- Turns with a motor's hollow shaft and bends a thin ball bearing to an oval, which lifts a thin gear's wall by 0.17 mm on the long axis and draws it in by as much on the short one.
- Bearing: bore 14.4 mm, 3.0 mm wide, inner race 15.4 mm outside, radial play 0.01 mm. Its lower face belongs at z = 0. It has 0.005 mm of play in the gear.
- The bearing's cage, 15.65 mm inside at its narrowest, starts at z = 0.05.
- Shaft: 7 mm, for a 7 H7 bore. On a 10 mm circle, four M1.6 threads alternate with four 1.8 mm holes.
- Torque 0.12 N m, up to 8,500 rpm, greased.
- 5,000 needed each year.

The oval's accuracy decides how evenly the gear meshes, so oval and bore are finished in one set-up on a turned slug of tempered 42CrMo4.

The bearing is pressed on with 0.005 mm. That stresses its thin race by 210,000 × 0.005 / 14.4 = 73 MPa and takes up half its play. The cam must make good what play remains: 0.17 + (0.005 + 0.005) / 2 = 0.175 mm of lift. On a mean of 14.405 mm this gives an ellipse of 14.755 × 14.055 mm.

Below it a round shoulder, 15.4 mm across and 0.7 mm high, stops the bearing at its depth and stays inside the cage. The whole cam is 3.7 mm high.

The M1.6 threads lie on the two axes of the oval, with the 1.8 mm holes between them. Below the chamfered mouths, the thinnest wall, from a 1.8 mm hole to the bore, is 0.6 mm.

The part in build123d (millimetres):

```python
"""Cam hub. The oval cam; the wave bearing is pressed down onto its shoulder.
Origin on the shoulder's underside, so the bearing's lower face, the brief's z = 0, is at z = 0.7 here."""

from build123d import *

EDGE = 0.25  # chamfer on outside edges
BREAK = 0.15  # chamfer on hole mouths and small edges
M1_6 = 1.6
M1_6_CLEAR = 1.8
M1_6_MOUTH = 2.0
MODULE = 0.2
WAVE = 0.85 * MODULE  # lift of the flexspline over the balls; the short barrel flares, so it is 0.14 at the inner end of the teeth and 0.2 at the open end
BEARING_BORE, BEARING_W = 14.4, 3.0
BEARING_PLAY = 0.01  # radial play as bought; the cam's press takes half of it
RACE_PLAY = 0.005  # of the outer race in the flexspline
CAM_H = 3.7
CAM_BORE = 7.0  # 7 H7 for the motor's hollow shaft
CAM_PCD, CAM_HOLES = 10.0, 4  # four M1.6, and four 1.8 between them
CAM_HOLE_ANGLE = 180 / CAM_HOLES
CAM_PRESS = 0.005  # on the diameter, by pairing with the bearing: 73 MPa in the thin race, which the oval keeps from turning
CAM_LIFT = WAVE + (BEARING_PLAY - CAM_PRESS + RACE_PLAY) / 2
SHOULDER_D, SHOULDER_H = 15.4, CAM_H - BEARING_W
UP = (Align.CENTER, Align.CENTER, Align.MIN)


def oval(mean_d):
    """Half axes of a ring of this diameter as the cam bends it."""
    return mean_d / 2 + CAM_LIFT, mean_d / 2 - CAM_LIFT


with BuildPart() as cam:
    Cylinder(SHOULDER_D / 2, SHOULDER_H, align=UP)
    chamfer(cam.edges().sort_by(Axis.Z)[0], BREAK)
    with BuildSketch(Plane.XY.offset(SHOULDER_H)):
        Ellipse(*oval(BEARING_BORE + CAM_PRESS))
    extrude(amount=BEARING_W)
    chamfer(cam.edges().sort_by(Axis.Z)[-1], EDGE)
    with Locations((0, 0, CAM_H)):
        CounterSinkHole(CAM_BORE / 2, CAM_BORE / 2 + EDGE, counter_sink_angle=90)
    Cone(CAM_BORE / 2 + EDGE, CAM_BORE / 2, EDGE, align=UP, mode=Mode.SUBTRACT)
    with Locations((0, 0, CAM_H)), PolarLocations(CAM_PCD / 2, CAM_HOLES):
        CounterSinkHole(M1_6 / 2, M1_6_MOUTH / 2, counter_sink_angle=90)
    with Locations((0, 0, CAM_H)), PolarLocations(CAM_PCD / 2, CAM_HOLES, CAM_HOLE_ANGLE):
        CounterSinkHole(M1_6_CLEAR / 2, M1_6_CLEAR / 2 + BREAK, counter_sink_angle=90)

result = cam.part
```
